A vertical lead screw, 8 mm across, turns inside the compression spring that lifts a router's carriage. This part carries the spring's lower end and keeps the coils off the screw. Heights are from the floor of the aluminium channel it stands in. That floor is 24 mm wide but flat only over the middle 13.6, as its corners rise with R5.2. An 11 mm bore runs down through it on the screw's axis; the screw's foot bearing lies in that bore with its top 15.5 below the floor, and must stay free to float. The spring is 18.5 mm outside and 15.1 inside, works between 85 and 42 mm long, and pushes with 37 to 82 N at every plunge, dry and in wood dust. The tongue above it comes down to 41. We need 20 a year.

Coils will brush this part and a screw spins inside it without grease, so it is acetal, turned from rod. A tail of 10.9 mm drops 15 mm into the bore, which centres the guide and leaves 0.5 over the bearing.

The flange is as wide as the spring, 18.5, and 2 thick. Flat underneath, it would rock on the channel's round corners, which have risen 0.6 at its rim. So it stands on a 13.5 mm heel and its rim is 0.7 up. The heel's ring has 48 mm² outside the bore, so 82 N presses with 1.7 MPa.

The stem is 13.6 mm, giving the coils 1.5 of play. It ends at 33, 8 below the tongue's lowest place, and so steadies the lowest 31 mm of the spring. The 8.6 mm bore clears the screw by 0.3 all round. Both ends have a 0.4 chamfer.

CAD program (FreeCAD, mm):

```python
"""Spring guide. Keeps the spring off the screw. Under it the screw's foot bearing floats, since the motor takes the thrust."""

import FreeCAD as App
import Part
from FreeCAD import Vector

BASE_TOP = 12
SLEEVE_LOW = 68
SMALL_BEARING = (5, 11, 5)
PLATE = 8
PAD_T = 3
PAD_SUNK = 2
STAGE_Z = BASE_TOP - PAD_SUNK + PAD_T
STAGE_TOP = STAGE_Z + PLATE
PLUNGE = 21
BUFFER = (8, 5)
FOOT_TOP = SLEEVE_LOW - PLUNGE - BUFFER[1]
END_FLOAT = 0.5
GUIDE_BORE, GUIDE_STEM, GUIDE_FLANGE, GUIDE_ABOVE, GUIDE_EDGE = 8.6, 13.6, (18.5, 2), 33, 0.4
GUIDE_HEEL = (13.5, 0.7)  # the flange stands on this diameter, and its rim rises clear of the channel's round corners

GUIDE_D, GUIDE_BELOW = SMALL_BEARING[1] - 0.1, FOOT_TOP - STAGE_TOP - SMALL_BEARING[2] - 2 * END_FLOAT

(flange, thick), (heel, rise) = GUIDE_FLANGE, GUIDE_HEEL

# Half section as (radius, z), from the bore outward
section = [
    (GUIDE_BORE / 2, -GUIDE_BELOW),
    (GUIDE_BORE / 2, GUIDE_ABOVE),
    (GUIDE_STEM / 2 - GUIDE_EDGE, GUIDE_ABOVE),
    (GUIDE_STEM / 2, GUIDE_ABOVE - GUIDE_EDGE),
    (GUIDE_STEM / 2, thick),
    (flange / 2, thick),
    (flange / 2, rise),
    (heel / 2, 0),
    (GUIDE_D / 2, 0),
    (GUIDE_D / 2, -GUIDE_BELOW + GUIDE_EDGE),
    (GUIDE_D / 2 - GUIDE_EDGE, -GUIDE_BELOW),
]
points = [Vector(r, 0, z) for r, z in section]
profile = Part.Face(Part.makePolygon(points + points[:1]))

result = profile.revolve(Vector(0, 0, 0), Vector(0, 0, 1), 360)
Part.show(result)
```
